- Side wall of the cover over a swinging machine head; keeps oil and fingers off motors and belts.
- Datum: swing axis, z = 0 at the underside of the head plate, x towards the arm.
- Head plate: 137 mm wide, half round behind about the axis. M4 threads in both flanks at x 14, 98 and 182, z 8.
- The drives inside reach up to z = 202.
- A separate top is welded to the upper edge and carries a lamp of about 0.13 kg.
- In front, the arm passes out; the arm's own cover begins at x = 198.
- The cover lifts off upward for service.
- Swings at up to 228°/s.
- Annual quantity: 300.

A U-shaped wall round the drives carries little but itself, so 1.5 mm DC01 will do. It is laser-cut flat, about 608 x 205 mm, and rolled round the back. That needs no tool. It is powder-coated after the top is welded on.

Inside it is 137 mm wide, the width of the head plate, which therefore steadies it all round. It stands 204.5 mm high, 2.5 mm over the tallest drive, and ends at x = 195, 3 mm short of the arm's cover. The front is open for the arm.

Three 4.5 mm holes in each side, 8 mm above the lower edge, meet the plate's threads. With all six screws at the bottom, the cover lifts straight off once they are out.

CAD program (FreeCAD, mm):

```python
"""Head shell."""

import FreeCAD as App
import Part
from FreeCAD import Vector

SHEET = 1.5
HEAD_Z, HEAD_TOP, HEAD_END, COVER_W = 879, 1085, 195, 140
HEAD_SCREW_XS = (14, 98, 182)
HEAD_SCREW_Z = 887
INNER_W = COVER_W - 2 * SHEET
BACK = Vector(0, 1, 0)
FRONT = Vector(0, -1, 0)
CLEARANCE = {3: 3.4, 4: 4.5, 5: 5.5, 6: 6.6, 8: 9, 10: 11, 12: 13.5}


def clear(way, spots, m, depth):
    return [Part.makeCylinder(CLEARANCE[m] / 2, depth, spot, -way) for spot in spots]


def head_plan(width, end):
    """Half round about the swing axis, and straight on to end."""
    r = width / 2
    near, far = Vector(0, -r, 0), Vector(0, r, 0)
    near_end, far_end = Vector(end, -r, 0), Vector(end, r, 0)
    return Part.Face(Part.Wire([
        Part.LineSegment(near, near_end).toShape(),
        Part.LineSegment(near_end, far_end).toShape(),
        Part.LineSegment(far_end, far).toShape(),
        Part.Arc(far, Vector(-r, 0, 0), near).toShape(),
    ]))


SHELL_H = HEAD_TOP - SHEET - HEAD_Z
SHELL_HOLES = []
for way in (FRONT, BACK):
    spots = [Vector(x, way.y * COVER_W / 2, HEAD_SCREW_Z - HEAD_Z) for x in HEAD_SCREW_XS]
    SHELL_HOLES += clear(way, spots, 4, SHEET + 0.5)

shell = head_plan(COVER_W, HEAD_END).extrude(Vector(0, 0, SHELL_H))
shell = shell.cut(head_plan(INNER_W, HEAD_END + 1).extrude(Vector(0, 0, SHELL_H)))
shell = shell.cut(SHELL_HOLES)

result = shell
Part.show(result)
```
